A 27 g flying toy hangs inside a rolling cage on one straight cross member, which is the part I need from you. Take the toy's middle as zero and measure outward both ways.

The plastic body is moulded round the member out to 9.6 mm, and again from 13.3 to 14.6 on a thin web that may give. A plastic end piece is pressed over each tip; its blind seat is 2.08 mm in bore, 7.2 deep, with its floor at 39.4. The cage's hubs run on those end pieces, centred at 42.3.

In a 1 m fall onto one side, the nearer hub pushes sideways with 21 N. The member must not stay bent, or the cage wobbles. Every tenth of a gram costs flying time. It is used indoors, in damp hands. 100,000 a year.

The seats fix the outside at 2.1 mm, for a press fit, and the length at 78.8 mm. What remains is to carry the bending with little mass.

If the thin outer web gives, the worst moment is at 9.6 mm: 21 N × 32.7 mm = 687 N mm. A tube with a 0.4 mm wall has a section modulus of 0.776 mm³, so the stress is about 880 MPa. Annealed stainless would stay bent. Hard-drawn 301 yields near 1,000 MPa, which leaves a small margin, and it does not rust in damp hands.

The tube weighs 1.3 g against 2.2 g for a solid rod.

It is bought as drawn tube, cut off on a lathe and knurled over 5 mm in the middle and at both ends, where the plastic grips it. Both ends get a 0.15 mm chamfer, so that they enter the tight plastic seats without shaving them.

The part in CadQuery (millimetres):

```python
"""Axle."""

import cadquery as cq

RIM_PLANES = 47                     # from the middle of one rim to that of the other
RIM_T = 1.1
RIM_X = (RIM_PLANES - RIM_T) / 2    # the rim's inner face
DOME_H = 21                         # from the rim's inner face to the middle of the hub's wall
LATTICE_T = 0.9
HUB_H = 3.6
HUB_FACE = RIM_X + DOME_H + LATTICE_T / 2
AXLE_D = 2.1
AXLE_WALL, AXLE_CHAMFER = 0.4, 0.15             # a hard-drawn tube
END_FLOAT = 0.25
END_X = HUB_FACE - HUB_H - END_FLOAT            # the collar's shoulder
END_L = 7.8
END_COLLAR_L = 0.55
END_GRIP = 7.2
AXLE_L = 2 * (END_X - END_COLLAR_L - END_L + END_GRIP)

result = (
    cq.Workplane("XY")
    .cylinder(AXLE_L, AXLE_D / 2)
    .edges("%CIRCLE")
    .chamfer(AXLE_CHAMFER)
    .faces(">Z")
    .workplane()
    .hole(AXLE_D - 2 * AXLE_WALL)
)
```
